The rover's wheels have motors inside them, and this fixed axle carries wheel and stator on one side only. Datum is the wheel's middle plane; inboard is negative.

- Arm boss, 25 mm bore, from -124 to -68, with an 8 x 7 x 32 mm key at -96 and an M24 x 1.5 nut inboard.
- Spacer sleeve, 25 mm bore, from -68 to -48.
- Inner bearing, 25 mm bore, from -48 to -33. It locates the wheel.
- Stator carrier, 30 mm bore, from +4.5 to +25, with an 8 x 7 x 18 mm key at +15.
- Outer bearing, 20 mm bore, from +26 to +40. It must be free to float.

A 10 mm motor cable enters from the inboard end and must come out between the inner bearing and the carrier. The wheel bears 2.0 kN in a bump, and the motor reacts with 85 N m. 400 a year.

The cable must pass through the most heavily bent part, beside the arm. A 13 mm bore there leaves 2.0 kN x 68 mm / 1,410 mm³ = 96 MPa, which 42CrMo4 with 750 MPa yield takes easily, with plenty left for side loads.

The axle is turned from bar, 179 mm long, and steps so that everything goes on from its own end. Boss, sleeve and bearings slide; the carrier is pressed onto a 30.04 mm seat, as nothing else keeps it from creeping outward. A 33 mm collar in the middle is the shoulder for both the inner bearing and the carrier. A 12 x 30 mm slot in it lets the leads out. The bore stops short of the outer end, which stays solid.

The outer journal is 19.98 mm, and its shoulder stands 0.5 mm short of the bearing, which can therefore float as the wheel warms up. Both keyseats are 4 mm deep. The seats are ground, since bearings and carrier must run concentric for the motor's air gap. A grinding wheel can't cut a sharp corner, and a crack could start in one, so the three corners where these seats meet their shoulders have a 0.4 mm radius. The chamfers clear it, with 1 mm in the bearings and 0.5 mm in the carrier.

The part in CadQuery (millimetres):

```python
"""Axle."""

import cadquery as cq

LEAD_IN, RELIEF = 0.5, 3  # all turned threads have a pitch of 1.5, and end in a relief
B6204, B6205 = (20, 47, 14), (25, 52, 15)  # bore, outside, width
OUTER_BEARING_Z = 26
INNER_BEARING_Z = 33
FLOAT = 0.5
CARRIER_WEB = (4.5, 12.5)
CARRIER_SEAT = 30
AXLE_D, AXLE_COLLAR, AXLE_THREAD, AXLE_BORE, AXLE_BORE_L, AXLE_BOSS = 25, 33, 17, 13, 125, (68, 124)
AXLE_SHANK, INNER_JOURNAL, OUTER_JOURNAL = AXLE_D - 0.04, AXLE_D - 0.01, B6204[0] - 0.02
KEY = (8, 7)
KEYSEAT = 4
AXLE_KEYS = ((-96, 32), (15, 18))  # middle and length
LEAD_SLOT = (-16, 12, 30)  # middle, width, length
SEAT_ROUND = 0.4  # where a ground seat meets its shoulder

r, nut, tip, shoulder = AXLE_SHANK / 2, 2 - AXLE_BOSS[1], OUTER_BEARING_Z + B6204[2], OUTER_BEARING_Z - FLOAT
end, seat, journal = nut - AXLE_THREAD, CARRIER_SEAT / 2 + 0.02, -INNER_BEARING_Z - B6205[2] - 1
thread = 24 / 2  # M24 x 1.5
root = thread - 1.1

axle = (
    cq.Workplane("XZ")
    .moveTo(AXLE_BORE / 2, end)
    # thread, from its chamfered end to the relief at its shoulder
    .lineTo(root, end)
    .lineTo(thread, end + 1.1)
    .lineTo(thread, nut - RELIEF)
    .lineTo(root, nut - RELIEF)
    .lineTo(root, nut)
    # shank and inner journal
    .lineTo(r - LEAD_IN, nut)
    .lineTo(r, nut + LEAD_IN)
    .lineTo(r, journal - 1)
    .lineTo(INNER_JOURNAL / 2, journal)
    .lineTo(INNER_JOURNAL / 2, -INNER_BEARING_Z - SEAT_ROUND)
    .tangentArcPoint((SEAT_ROUND, SEAT_ROUND))
    # collar
    .lineTo(AXLE_COLLAR / 2, -INNER_BEARING_Z)
    .lineTo(AXLE_COLLAR / 2, CARRIER_WEB[0])
    # carrier seat
    .lineTo(seat + SEAT_ROUND, CARRIER_WEB[0])
    .tangentArcPoint((-SEAT_ROUND, SEAT_ROUND))
    .lineTo(seat, shoulder - LEAD_IN)
    .lineTo(seat - LEAD_IN, shoulder)
    # outer journal
    .lineTo(OUTER_JOURNAL / 2 + SEAT_ROUND, shoulder)
    .tangentArcPoint((-SEAT_ROUND, SEAT_ROUND))
    .lineTo(OUTER_JOURNAL / 2, tip - LEAD_IN)
    .lineTo(OUTER_JOURNAL / 2 - LEAD_IN, tip)
    .lineTo(0, tip)
    # bore
    .lineTo(0, end + AXLE_BORE_L + 0.3 * AXLE_BORE)
    .lineTo(AXLE_BORE / 2, end + AXLE_BORE_L)
    .close()
    .revolve(360, (0, 0, 0), (0, 1, 0))
)

for (middle, length), d in zip(AXLE_KEYS, (AXLE_D, CARRIER_SEAT)):
    keyseat = (
        cq.Workplane(cq.Plane((d / 2 - KEYSEAT, 0, middle), (0, 0, 1), (1, 0, 0)))
        .slot2D(length, KEY[0])
        .extrude(10)
    )
    axle = axle.cut(keyseat)

lead_slot = (
    cq.Workplane(cq.Plane((0, 0, LEAD_SLOT[0]), (0, 0, 1), (-1, 0, 0)))
    .slot2D(LEAD_SLOT[2], LEAD_SLOT[1])
    .extrude(20)
)

result = axle.cut(lead_slot)
```
